A palletizing robot travels on a beam that stands on two legs. Each leg needs a foot that spreads its load over a concrete floor.

- The leg is a rectangular tube, 400 mm along the beam and 200 mm across it, and is welded upright on the foot.
- The arm reaches forward. Pallets start 800 mm in front of the leg's centre.
- Two anchor plates, 520 x 140 mm, go under the foot, one at each end; the ends are closed with thin plates, each with a 10 mm vent hole near its lower edge.
- Worst load from the leg: 10 kN down, 9.2 kN m tipping forward, and 3 kN m twisting the foot about its own length when the robot brakes.
- Damp packhouse; people walk past it.
- 24 a year.

The foot is bent and twisted at once, so I want a closed section, and at 24 a year that means standard hollow section sawn to length. I take 400 x 200 x 6 mm in S355. It is as wide as the leg, so the leg's side walls stand directly over the foot's. They don't touch it, though: the foot's upper edges are rounded by 16 mm, which leaves a gap under the leg's square-sawn end, 3.5 mm at the side walls' inner faces and 16 mm at the outer. A butt weld must fill it along both side walls; a fillet would not bridge it.

It is 1,000 mm long. With 650 mm ahead of the leg's centre it stays 150 mm clear of the pallets. The front anchor plate then carries about 14 kN, 480 mm ahead of the leg's front face. That is 6.7 kN m on a section modulus of 505 cm³, or 13 MPa. The twist adds about 3 MPa of shear. Strength is plentiful; the big section is there for stiffness, because any tilt here grows along the arm.

The edges of both sawn ends are broken by 0.3 mm, for hands and for paint. There are no holes: everything is welded on.

The model, in FreeCAD:

```python
"""Foot. x runs to the rear from the middle of its front end, y along the beam and z up; the leg's centre is at x = 650."""

import FreeCAD as App
import Part
from FreeCAD import Vector

EDGE_BREAK = 0.3  # of the cut edges that a hand meets; on laser-cut and sawn pieces too long for the tumbler they are brushed so by hand
BOX_W = 400
BOX_H = 200
CORNER = 16
LEG_WALL = 6
FOOT_LENGTH = 1000


def rounded_bar(w, h, r, length):
    """A bar along x with its four long edges rounded."""
    bar = Part.makeBox(length, w, h, Vector(0, -w / 2, -h / 2))
    long_edges = [e for e in bar.Edges if abs(e.CenterOfMass.x - length / 2) < 1e-3]
    return bar.makeFillet(r, long_edges)


def box_section(w, h, wall, r, length):
    outer = rounded_bar(w, h, r, length)
    inner = rounded_bar(w - 2 * wall, h - 2 * wall, r - wall, length)
    return outer.cut(inner)


def break_edges(piece, *faces):
    """Chamfer the edges of these faces of the piece."""
    return piece.makeChamfer(EDGE_BREAK, [edge for face in faces for edge in face.Edges])


def end_faces(piece):
    """Its first and last face along x."""
    faces = sorted(piece.Faces, key=lambda face: face.CenterOfMass.x)
    return faces[0], faces[-1]


foot = box_section(BOX_W, BOX_H, LEG_WALL, CORNER, FOOT_LENGTH)
foot = break_edges(foot, *end_faces(foot))

result = foot
Part.show(result)
```
